A small servo hangs in a nylon cradle that swings about 40° between two fixed arms. This part is the pivot at each end.
- Datum: the bottom of the recess inside the cradle wall; the distance runs outward.
- The wall has a 6 mm bore from 0 to 3.6. The recess behind it is 8.6 mm wide and 0.7 mm deep, and the servo closes it.
- The arm's flanged plain bush, 6 mm bore, runs from 3.8 to 7.8. The arm's outer face is at 8.8.
- It must stay fast in the cradle, run in the bush and keep the arm from drifting off.
- It goes in from inside the cradle, before the servo.
- Radial load up to 38 N. Dry, indoors.
- 20 a year, two in each device.

Everything on this pin is round, so it is turned from free-cutting steel, with seat, journal and groove in one chucking, and then blackened.

A head of 8 × 0.6 mm sits in the 0.7 mm recess, and the servo then shuts it in. The first 3.6 mm are knurled to 6.06 mm and press into the nylon bore, so the pin turns with the cradle. The journal is 5.96 mm, which gives 0.04 mm in the bush.

A groove at 9.2 mm takes a size 5 E-clip. That leaves 0.4 mm to the arm's face, because printed parts set the distance. The pin ends at 11.35 mm.

Strength does not set the diameter. The load acts 2.2 mm outside the wall, and 38 × 2.2 / 20.8 = 4 MPa. The 6 mm comes from the bush.

CAD program (CadQuery, mm):

```python
"""Swivel pin. Its knurled seat is pressed into the cradle from inside; the servo then shuts the head in."""

import cadquery as cq

PIN_D = 6
RUN = 0.04  # off a shaft that runs
PRESS = 0.06  # on a knurled seat or a plastic bush
LEAD_IN = 0.3
PRINT_PLAY = 0.2  # at each face whose place a print sets
CLIP_5 = (5, 11, 0.7)
GROOVE_PLAY = 0.05
PIN_END = 1.4
SERVO_L = 32.5
CRADLE_WALL = 2.3
CRADLE_HALF = SERVO_L / 2 + PRINT_PLAY + CRADLE_WALL
BOSS_H = 2
FLANGED_6 = (6, 8, 4, 12, 1)
SWIVEL_ARM_T = 4
SWIVEL_IN = CRADLE_HALF + BOSS_H + PRINT_PLAY + FLANGED_6[4]
SWIVEL_HEAD_D, SWIVEL_HEAD_T = 8, 0.6
SWIVEL_SEAT_L = CRADLE_WALL + BOSS_H - SWIVEL_HEAD_T - 0.1
FRAME_HALF = SWIVEL_IN + SWIVEL_ARM_T


def turned(profile):
    """The half section of a turned piece, from points (radius, z)."""
    return cq.Workplane("XZ").polyline(profile).close()


def groove(radius, clip, start):
    """The four corners of a clip's groove in a shaft's profile."""
    end = start + clip[2] + GROOVE_PLAY
    return [(radius, start), (clip[0] / 2, start), (clip[0] / 2, end), (radius, end)]


SWIVEL_CLIP = SWIVEL_SEAT_L + FRAME_HALF - CRADLE_HALF - BOSS_H + 2 * PRINT_PLAY
SWIVEL_TOP = SWIVEL_CLIP + CLIP_5[2] + GROOVE_PLAY + PIN_END
JOURNAL_R, SEAT_R = (PIN_D - RUN) / 2, (PIN_D + PRESS) / 2
SWIVEL_PROFILE = [(JOURNAL_R - LEAD_IN, SWIVEL_TOP), (JOURNAL_R, SWIVEL_TOP - LEAD_IN), (JOURNAL_R, SWIVEL_SEAT_L),
                  (SEAT_R, SWIVEL_SEAT_L - 0.1), (SEAT_R, 0), (SWIVEL_HEAD_D / 2, 0), (SWIVEL_HEAD_D / 2, -SWIVEL_HEAD_T)]

pin = turned(
    [(0, SWIVEL_TOP), *SWIVEL_PROFILE[:2], *reversed(groove(JOURNAL_R, CLIP_5, SWIVEL_CLIP)), *SWIVEL_PROFILE[2:], (0, -SWIVEL_HEAD_T)]
).revolve(360, (0, 0, 0), (0, 1, 0))

result = pin
```
